A floor robot's battery is fitted from below, and this part closes its bay. Positions are from the middle of the pack.

- The bay's mouth has a recess 45.4 mm along the robot and 98.4 mm across it, 1.6 mm deep, with corners of 4.2 mm radius. Only the screws' heads, 1.8 mm high, may stand below the robot's floor.
- Two 2.2 mm screws go into the chassis 12.5 mm behind the middle and 44 mm to either side.
- The pack weighs 205 g and is 37.6 mm wide and 70 mm long. Its long lower edges are rounded to a 9.2 mm radius, and its underside stops 1.2 mm above the recess.
- Inside, the bay is 39.4 × 72.4 mm.
- Two soft pads, 26 mm to either side, press on the pack. If the robot is set down hard, count on 40 N in all.
- The underside slides over rugs and door strips.
- 100,000 a year.

The recess allows only 1.6 mm, and the screws are 88 mm apart, so a plain plate would sag under the pack. The free room is beside the pack's rounded lower edges. I put two ribs there, each 1.2 mm wide, 6.5 mm high and 68 mm long, 18.8 mm either side of the middle.

With 20 N at each pad, the bending moment between the pads is 20 × 18 = 360 N·mm, and the ribbed section takes that at about 9 MPa. Beyond the ribs' ends the bare plate sees 20 × 10 = 200 N·mm, or about 11 MPa.

The two screws behind the middle are not enough alone: nothing would hold the front edge, 35 mm ahead of them. Even with the plate clamped along the whole line through them, 40 N would lower that edge by 1.2 mm, below the floor, where a door strip can catch it. Their 12.5 mm offset would also twist each end by 250 N·mm. So I put two more screws 12.5 mm ahead of the middle and 44 mm to either side. The load then lies midway between the pairs and has no offset to twist the ends.

I ask the chassis's designer for two more bosses there, for 2.2 × 6.5 mm screws. They must end 5.5 mm above the recess, because the side brush's gear case begins at 6.1 mm. The screws reach 4.9 mm.

Between the screws the cover still bows. With its ends free to tip, and 2300 MPa for PC-ABS, 40 N lowers the middle by 0.2 mm through the bare ends and 0.5 mm through the ribbed length. That is 0.7 mm in all, which is to be tested. A 1 mm bevel round the underside therefore keeps the front and rear edges 0.3 mm above the floor. The smooth face inside the bevel does dip below the floor while such a knock lasts; the pack's own 2 N lowers it by less than 0.1 mm.

PC-ABS is tough enough for knocks from door strips. The plate is 45 × 98 mm, 0.2 mm clear of the recess all round, and smooth below. Four 2.6 mm holes take the screws. It is moulded in a plain two-part mould.

The part in CadQuery (millimetres):

```python
"""Battery cover. The middle of the pack is at PACK_AT, not at the origin; +x is toward the robot's tail, and z runs up from the cover's underside."""

import cadquery as cq

STEEP = 0.6
SMALL = 2.2
CLEAR = {SMALL: 2.6}
BAY_X = (-100, -57)
BAY_Y = (-21, 55)
COVER_T = 1.6
BEVEL = 1  # keeps the edges above the robot's floor when the cover bows
COVER_SCREWS = [(-91, -27), (-91, 61), (-66, -27), (-66, 61)]  # the first two hold the front edge
PACK_AT = (sum(BAY_X) / 2, sum(BAY_Y) / 2)

cover = (
    cq.Workplane("XY", origin=(*PACK_AT, 0))
    .box(BAY_X[1] - BAY_X[0] + 2, BAY_Y[1] - BAY_Y[0] + 22, COVER_T, centered=(True, True, False))
    .edges("|Z")
    .fillet(4)
    .faces("<Z")
    .edges()
    .chamfer(BEVEL)
)

ribs = (
    cq.Workplane("XY", origin=(*PACK_AT, COVER_T))
    .pushPoints([(-18.8, 0), (18.8, 0)])
    .rect(1.2, 68)
    .extrude(6.5, taper=STEEP)
)

screw_holes = cq.Workplane("XY").pushPoints(COVER_SCREWS).circle(CLEAR[SMALL] / 2).extrude(COVER_T)

result = cover.union(ribs).cut(screw_holes)
```
